Two small gears drive a soccer robot's roller inside an open housing. This part closes it against carpet fibre. Datum: the roller's axis on the housing's face; y back, z up.

- Gear hubs: 9 mm diameter, turning at (0, 0) and (5.25, 16.2), and standing 4.6 mm out of the face. Their set screws are sunk. Keep 0.5 mm clear all round.
- The teeth end 0.4 mm below the face.
- Housing edge, to be matched: corners (−2.2, 3.7), (−12.2, 13.7) R11, (0.3, 33.4) R3, (27.2, 19.4) R2, (9.8, −8.6), joined to an R11 circle round the roller that is cut level at z −8.6. The inside corner has R2.1.
- M1.6 × 4 screws enter the housing 3.2 mm at (1.7, 29.1), (22, 16.4) and (15.2, 5.9).
- No load beyond knocks from other robots. 12 a year.

Only the two hubs stand out of the housing, so only they need depth. The lid is a 2.4 mm plate with two hollow bosses; a flat slab deep enough for the hubs would carry that thickness over the whole outline.

With no working load, 6061-T6 will do. It is milled from plate, bosses first, then turned over and hollowed from the seat.

Each boss is 12 mm outside and 10 mm inside. That gives 0.5 mm round the 9 mm hub and a 1 mm wall. The bores are 7.5 mm deep from the seat and leave 1.6 mm at the closed end.

The plate's thickness follows from the screws. Their heads are sunk 1.6 mm, flush with the outside, so they don't catch in a scrum, and 0.8 mm of metal remains under them. The outline follows the housing's edge.

CAD program (build123d, mm):

```python
"""Gear lid. Its seat on Z = 0, the bosses toward -Z.

X runs back and Y up, from a point 6.5 in front of the roller's axis and 37.6 below it.
"""

from functools import cache
from math import cos, radians, sin, tan
from build123d import *

def polar(centre, radius, angle):
    """The point at that radius and angle from a centre."""
    return centre[0] + radius * cos(radians(angle)), centre[1] + radius * sin(radians(angle))


SMALL, MEDIUM, SCREW = 1.6, 2, 2.5  # thread sizes; the lid's screws are M1.6
CLEARANCE = {SMALL: 1.8, MEDIUM: 2.2, SCREW: 2.8}
SINK = {SMALL: 3.3, SCREW: 4.8}  # counterbores
CORNER = 2.1  # inside corners of outlines, for a 4 mm cutter
ROLLER = (6.5, 37.6)
MODULE = 0.5
GEAR_TEETH = 41
PINION_TEETH = 27
MOTOR_ANGLE = 72  # from the roller up to the motor, which is set back
MOTOR = polar(ROLLER, MODULE * (GEAR_TEETH + PINION_TEETH) / 2, MOTOR_ANGLE)
LOBE_R = 11
HOOD = [(4.3, 41.3, 0), (-5.7, 51.3, 11), (6.8, 71, 3), (33.7, 57, 2)]  # corners (y, z, radius) round the motor
HOUSING_FLOOR = (16.3, 29)  # lower rear corner of housing and lid
LID_T, BOSS_D, BOSS_H, LID_SINK = 2.4, 12, 6.7, 1.6
BOSS_BORE, BOSS_DEPTH = 10, 7.5
LID_SCREWS = [(8.2, 66.7), (28.5, 54), (21.7, 43.5)]


class Bore(BasePartObject):
    """A stepped hole down the local Z axis: (diameter, depth) pairs, with a lead-in and a drill's point if asked."""

    def __init__(self, *steps, lead=0, point=False):
        rim, top = [(0, 0)] + [(steps[0][0] / 2 + lead, 0)] * bool(lead), lead
        for d, depth in steps:
            rim += [(d / 2, -top), (d / 2, -depth)]
            top = depth
        rim.append((0, -top - point * d / 2 / tan(radians(70))))
        section = Face(Wire.make_polygon([(r, 0, z) for r, z in rim]))
        super().__init__(Solid.revolve(section, 360, Axis.Z), mode=Mode.SUBTRACT)


def top(z, *points):
    """Places on a face that looks along +Z."""
    return Locations(*[Pos(*p, z) for p in points])


def under(z, *points):
    """Places on a face that looks along -Z."""
    return Locations(*[Pos(*p, z) * Rot(X=180) for p in points])


def nearest(sketch, point):
    return sketch.vertices().sort_by_distance((*point, 0))[0]


def rounded(corners):
    """A polygon from corners (x, y, radius)."""
    with BuildSketch() as sketch:
        Polygon(*[c[:2] for c in corners], align=None)
        for x, y, radius in corners:
            if radius:
                fillet(nearest(sketch, (x, y)), radius)
    return sketch.sketch


NECK = (-1, 46)


@cache
def housing_outline():
    with BuildSketch() as sketch:
        add(rounded([*HOOD, (*HOUSING_FLOOR, 0), (ROLLER[0], HOUSING_FLOOR[1], 0)][::-1]))
        with Locations(ROLLER):
            Circle(LOBE_R)
        with Locations((ROLLER[0], HOUSING_FLOOR[1])):
            Rectangle(4 * LOBE_R, LOBE_R, align=(Align.CENTER, Align.MAX), mode=Mode.SUBTRACT)
        fillet(nearest(sketch, NECK), CORNER)
    return sketch.sketch


with BuildPart() as part:
    extrude(housing_outline(), LID_T, dir=(0, 0, -1))
    with under(0, MOTOR, ROLLER):
        Cylinder(BOSS_D / 2, LID_T + BOSS_H, align=(Align.CENTER, Align.CENTER, Align.MIN))
    with top(0, MOTOR, ROLLER):
        Bore((BOSS_BORE, BOSS_DEPTH))
    with under(-LID_T, *LID_SCREWS):
        Bore((SINK[SMALL], LID_SINK), (CLEARANCE[SMALL], LID_T))

result = part.part
```
